A tapered wooden tub, used as a planter, needs a band to hold its staves together near the top. The band's middle is 143 mm above the ground. There the tub's radius is 94.2 mm at the middle of each stave and 0.3 mm less at the seams. The wall leans outward by 8 degrees towards the top and is 10.5 mm of soft wood. There are sixteen staves, 22.5 degrees apart.

The band goes on from below, over the narrower foot, and has to end up tight; glue in the seams will add about 0.25 mm to the tub's radius. A pull on the rim can press one stave outward against it with 193 N. Swelling wood may stretch it with an estimated 1.1 to 1.8 kN. When the wood dries and shrinks, the band mustn't drop.

Nothing may stand out beyond a radius of 100 mm. It lives outdoors beside wet soil. We need 20,000 a year, without press tools.

Stock strip needs no dies, so the band is soft galvanised steel, 12.7 × 0.8 mm, bent to a ring and painted. It is flared by 8 degrees to lie flat on the wall. The ring is sized to the bare wood, so the glue's 0.25 mm makes it tighten over the last 2 mm of driving.

Its ends lap by 30 mm, with two 3.1 mm holes through both for rivets, which keep the tension out of the wood. The inner end is stepped out by one thickness to make room for flat rivet heads, and the outer end climbs over it on a bend of 50 mm radius.

Three 3.4 mm holes take screws that stop a slack band from dropping. They lie 45, 135 and 315 degrees from the lap, all multiples of the stave spacing, so one position of the lap keeps every screw off the seams.

The rim pull gives 193 / (2 sin 11.25°) = 495 N, or 67 MPa at a screw hole. Swelling could reach 240 MPa, just above the yield of about 220, and needs a soak test.

CAD program (CadQuery, mm):

```python
"""Upper hoop. z = 0 is the middle of the band, 143 mm above the ground; +x points to the middle of its lap."""

from math import acos, cos, degrees, radians, sin, tan
import cadquery as cq

RIM_D = 200
HEIGHT = 184
LEAN = 8  # of the wall, from upright
STAVES = 16
MOULD_R = 82  # one moulded curve for the whole back of a stave, on which the hoop seats
HOOP_W = 12.7  # the stock strip nearest to 12
HOOP_T = 0.8
HOOP_EDGE = 0.3  # the strip comes with rounded edges
GRIP = 0.03  # the undrawn glue lines add 0.25, so a hoop is driven its last 2 mm and keeps about 500 N
UPPER_Z = 143
LAP = 30
STEP_R = 50  # bends where the strip climbs on to the lap
PAINT = 0.04  # on each face
RIVET_HOLE = 3.1
RIVET_PITCH = 14
SCREW_HOLE = 3.4
SCREWS = (45, 135, 315)  # angles round a hoop from its lap
PITCH = 360 / STAVES
SLOPE = tan(radians(LEAN))
FOOT_R = RIM_D / 2 - HEIGHT * SLOPE
PLY = HOOP_T + 2 * PAINT  # one thickness of painted strip
LAYER = PLY / cos(radians(LEAN))  # the same, measured level
RIVETS = (-RIVET_PITCH / 2, RIVET_PITCH / 2)  # along the strip, from the lap's middle


def hoop_r(z):
    """Middle of a strip that grips the staves at height z: on their crowns high up, on their seams near the foot."""
    crown = FOOT_R + z * SLOPE
    half_width = crown * sin(radians(PITCH / 2))
    facet = half_width ** 2 / 2 * (1 / crown - 1 / (MOULD_R * cos(radians(LEAN))))
    return round(crown + max(facet, 0) + HOOP_T / 2 / cos(radians(LEAN)) - GRIP, 2)


def hoop_end(z, layers):
    """An end that stands so many layers off the wood: its radius, the lap's angle, and the angle and straight run of its step."""
    r = hoop_r(z)
    end_r = r + layers * LAYER
    step = acos((r - STEP_R) / (end_r - STEP_R))
    return end_r, degrees(LAP / r), degrees(step), (end_r - STEP_R) * sin(step)


def place(r, angle, along=0):
    """A point at radius r and an angle round the tub, moved along the tangent there."""
    a = radians(angle)
    return r * cos(a) - along * sin(a), r * sin(a) + along * cos(a)


def seat(r, angle):
    """A place on the outer face of a strip of radius r, square to the wall."""
    return (
        cq.Location((0, 0, 0), (0, 0, 1), angle)
        * cq.Location((r, 0, 0))
        * cq.Location((0, 0, 0), (0, 1, 0), 90 + LEAN)
        * cq.Location((0, 0, HOOP_T / 2))
    )


def screw_seats(z):
    return [seat(hoop_r(z), angle) for angle in SCREWS]


def rivet_seats(z):
    """On the inner end of the strip."""
    return [seat(hoop_r(z) + LAYER, degrees(along / hoop_r(z))) for along in RIVETS]


z = UPPER_Z

inner_r, lap, down, down_run = hoop_end(z, 1)
outer_r, lap, up, up_run = hoop_end(z, 2)
ring_r = hoop_r(z)
ring_start = lap / 2 + down
ring_end = -lap / 2 - up

# From the inner end, which lies on the rivets' heads, once round the tub and up on to that end
path = (
    cq.Workplane("XY")
    .moveTo(*place(inner_r, -lap / 2))
    .threePointArc(place(inner_r, 0), place(inner_r, lap / 2))
    .tangentArcPoint(place(ring_r, ring_start, -down_run), relative=False)
    .lineTo(*place(ring_r, ring_start))
    .threePointArc(place(ring_r, 180), place(ring_r, ring_end))
    .lineTo(*place(ring_r, ring_end, up_run))
    .tangentArcPoint(place(outer_r, -lap / 2), relative=False)
    .threePointArc(place(outer_r, 0), place(outer_r, lap / 2))
)

# The strip is flared to lie flat on the staves; its cut ends are deburred by hand
strip = cq.Sketch().rect(HOOP_T, HOOP_W, angle=-LEAN).vertices().fillet(HOOP_EDGE)
strip_plane = cq.Plane(
    origin=(*place(inner_r, -lap / 2), 0),
    xDir=(*place(1, -lap / 2), 0),
    normal=(*place(0, -lap / 2, -1), 0),
)
hoop = cq.Workplane(strip_plane).placeSketch(strip).sweep(path, transition="transformed")

rivet_holes = cq.Workplane("XY").pushPoints(rivet_seats(z)).cylinder(4 * PLY, RIVET_HOLE / 2)
screw_holes = cq.Workplane("XY").pushPoints(screw_seats(z)).cylinder(4 * PLY, SCREW_HOLE / 2)

result = hoop.cut(rivet_holes).cut(screw_holes)
```
